We need the upright that carries the left shoulder motor of a small bench robot, 300 a year, for dry indoor use. Measure from the shoulder axis, forward and up, in mm.

- The gearbox sits on the outer face: pilot 25, four M4 threads on a 35 circle, straight ahead, behind, above and below. Its shaft passes inward.
- The turret floor lies 79.5 below. M4 screws at -21 and 22.5 and 4 mm dowels at -10 and 11.5 come up 4 mm outside the inner face.
- A tie's foot bears on the inner face: M4 threads at (-18, -36) and (-18, -22), 3 mm dowels at (-24.5, -36) and (-24.5, -22).
- A sheet cover rests on the front edge, 29.5 ahead, with M3 screws 59.5 and 35.5 below.

The swinging arm passes 2.2 mm from the inner face. The 1.06 kg motor sticks out 154.5 mm and reacts with up to 9.4 N m.

The arm's 2.2 mm clearance decides how the motor is held. An M4 cap head is 4 mm high, so the four gearbox screws sit in 4.4 mm counterbores in the inner face. In an 8 mm plate that leaves 3.6 mm under the heads. The same 8 mm leaves 2 mm of metal on each side of an M4 thread in the lower edge.

I mill it from 6061 plate, 57.5 mm wide and 107 mm high, with the upper corners bevelled by 14 mm. The 25 mm bore goes right through and centres the gearbox. The tie's screws are sunk into the outer face, and its dowel holes are blind, 6.5 mm deep.

The motor's 9.4 N m reaches the floor through two screws 43.5 mm apart, or 9.4 / 0.0435 = 216 N each. The foot's threads are 12 mm deep. Its two dowel holes are a sliding fit, so the cheek can be lifted off and put back in the same place.

CAD program (build123d, mm):

```python
"""Left cheek."""

import math
from build123d import *

def polar(radius, angle, about=(0, 0)):
    return (about[0] + radius * math.cos(math.radians(angle)), about[1] + radius * math.sin(math.radians(angle)))


def ring_of(radius, count, first=0):
    return [polar(radius, first + 360 * k / count) for k in range(count)]


SHOULDER = (91, 135.5)
PITCH = {2: 0.4, 2.5: 0.45, 3: 0.5, 4: 0.7, 5: 0.8, 6: 1}
CLEAR = {2: 2.2, 2.5: 2.7, 3: 3.4, 4: 4.5, 5: 5.5, 6: 6.6}
CAP_BORE, CAP_SINK = 8, 4.4  # counterbore for an M4 cap screw
LEAD = 0.3  # lead-in chamfer
TIGHT = 0.02
SLIP = 0.02  # added to a bore that slides onto a bought dowel
FLOOR_Z = 46
FLOOR_T = 10
FLOOR_TOP = FLOOR_Z + FLOOR_T
CHEEK_T = 8
CHEEK_REAR, CHEEK_FRONT, CHEEK_TOP, CHEEK_BEVEL = -28, 29.5, 27.5, 14  # from the shoulder axis
CHEEK_FOOT = FLOOR_TOP - SHOULDER[1]
CHEEK_SCREWS, CHEEK_DOWELS, DOWEL_D = (-21, 22.5), (-10, 11.5), 4  # the floor's screws and dowels, forward of the shoulder axis, and the dowels' diameter
TIE_SCREWS, TIE_DOWELS = ([(u, v) for v in (-36, -22)] for u in (-18, -24.5))  # two dowels keep the tie from turning on the cheek
TIE_DOWEL_D = 3
CHEEK_TAP = 12
DOWEL_DEPTH = 8
NOSE_TAP = 8
TIE_DOWEL_DEPTH = 6.5
PILOT = 25
GEARBOX_BOLTS = 17.5
NOSE_SCREWS = (76, 100)
DOWN = (Align.CENTER, Align.CENTER, Align.MAX)
X, Y, Z = Vector(1, 0, 0), Vector(0, 1, 0), Vector(0, 0, 1)


def facing(point, way, x=None):
    """A place whose z points along way."""
    return Plane(origin=point, x_dir=x, z_dir=way).location


def on_top(points, z):
    return [Location((*p, z)) for p in points]


def beneath(points, z=0):
    return [facing((*p, z), -Z, X) for p in points]


def drilled(places, d, depth=None):
    with Locations(*places):
        Hole(d / 2, depth) if depth is None else Cylinder(d / 2, depth, align=DOWN, mode=Mode.SUBTRACT)


def tapped(places, d, depth):
    """A blind thread, with its core hole three pitches deeper."""
    drilled(places, d, depth)
    drilled(places, d - PITCH[d], depth + 3 * PITCH[d])


def lead_in(places, d, size=LEAD):
    with Locations(*places):
        Cone(d / 2, d / 2 + size, size, align=DOWN, mode=Mode.SUBTRACT)


def reamed(points, d, thickness):
    """Through holes with a lead-in on both faces."""
    drilled(on_top(points, thickness), d)
    lead_in(on_top(points, thickness) + beneath(points), d)


def counterbored(places, depth):
    drilled(places, CLEAR[4], depth)
    drilled(places, CAP_BORE, CAP_SINK)


def plain_cheek():
    """Its inner face lies on z = 0, the shoulder axis is z."""
    with BuildPart() as cheek:
        with BuildSketch():
            Polygon((CHEEK_REAR, CHEEK_FOOT), (CHEEK_FRONT, CHEEK_FOOT), (CHEEK_FRONT, CHEEK_TOP - CHEEK_BEVEL), (CHEEK_FRONT - CHEEK_BEVEL, CHEEK_TOP),
                    (CHEEK_REAR + CHEEK_BEVEL, CHEEK_TOP), (CHEEK_REAR, CHEEK_TOP - CHEEK_BEVEL), align=None)
        extrude(amount=CHEEK_T)
        reamed([(0, 0)], PILOT, CHEEK_T)
        counterbored(beneath(ring_of(GEARBOX_BOLTS, 4)), CHEEK_T)
        counterbored(on_top(TIE_SCREWS, CHEEK_T), CHEEK_T)
        drilled(beneath(TIE_DOWELS), TIE_DOWEL_D - TIGHT, TIE_DOWEL_DEPTH)
        tapped([facing((u, CHEEK_FOOT, CHEEK_T / 2), -Y) for u in CHEEK_SCREWS], 4, CHEEK_TAP)
        tapped([facing((CHEEK_FRONT, z - SHOULDER[1], CHEEK_T / 2), X) for z in NOSE_SCREWS], 3, NOSE_TAP)
    return cheek.part


with BuildPart() as cheek:
    add(plain_cheek())
    drilled([facing((u, CHEEK_FOOT, CHEEK_T / 2), -Y) for u in CHEEK_DOWELS], DOWEL_D + SLIP, DOWEL_DEPTH)

result = cheek.part
```
